A steered drive unit hangs from a 12 mm steel plate, which is carried above a 20 mm steel beam on four of these spacers. 800 a year.

Datum: the beam's top face.

- The plate's underside lies 32 mm higher and must be parallel to the beam.
- Both faces have a round seat at each place, 16 mm in diameter and 3 deep.
- An M10 screw passes down through the plate and this part into a thread in the beam.
- The places lie 36 mm apart one way and 170 the other.
- The wheel hangs well to one side of the four. Two places are pressed with 4.3 kN each, and the other two pulled apart with 5.6 kN each.
- The drive's thrust, up to 1.1 kN on the four together, must not shift the plate.

The screw takes the pull, so this part only has to stay in compression and keep its length. A turned steel sleeve does both.

It is 30 mm in diameter, which leaves 6 mm between neighbours 36 mm apart. Its shoulders bear on a broad ring round each seat, and the wide foot resists tipping as the drive pulls. The bore is 11 mm for the M10 screw.

A spigot at each end, 15.9 mm in diameter, fits the seats with 0.1 mm of play and places the plate. With that play it would bear only after a slip, so friction alone must hold the thrust. Four M10 screws of class 8.8, tightened to 25 kN each, clamp with 100 kN. The pull takes at most 11 kN of this, and at a friction of 0.1 the other 89 kN hold 8.9 kN against the thrust's 1.1. The spigots are 2.5 mm long in seats 3 deep: the shoulders land first, and the 32 mm between them alone sets the height.

Both ends are alike, so it cannot be fitted upside down. Free-cutting steel suits bar work at 800 a year.

The part in CadQuery (millimetres):

```python
"""Drive post."""

import cadquery as cq

PIVOT_Z = 110
BEAM_T = 20
BEAM_TOP = PIVOT_Z + BEAM_T / 2
DRIVE_POST_D = 30
DRIVE_POST_SEAT = (16, 3)
SPRUNG_Z = 152
CLEAR = {3: 3.4, 4: 4.5, 5: 5.5, 6: 6.6, 8: 9, 10: 11}


def disc(d, z0, z1):
    return cq.Workplane("XY", origin=(0, 0, z0)).circle(d / 2).extrude(z1 - z0)


high, spigot, long = SPRUNG_Z - BEAM_TOP, DRIVE_POST_SEAT[0] - 0.1, DRIVE_POST_SEAT[1] - 0.5
post = (
    disc(DRIVE_POST_D, 0, high).faces("|Z").edges().chamfer(0.5)
    .union(disc(spigot, -long, high + long).faces("|Z").edges().chamfer(0.5))
    .cut(disc(CLEAR[10], -long, high + long))
)

result = post
```
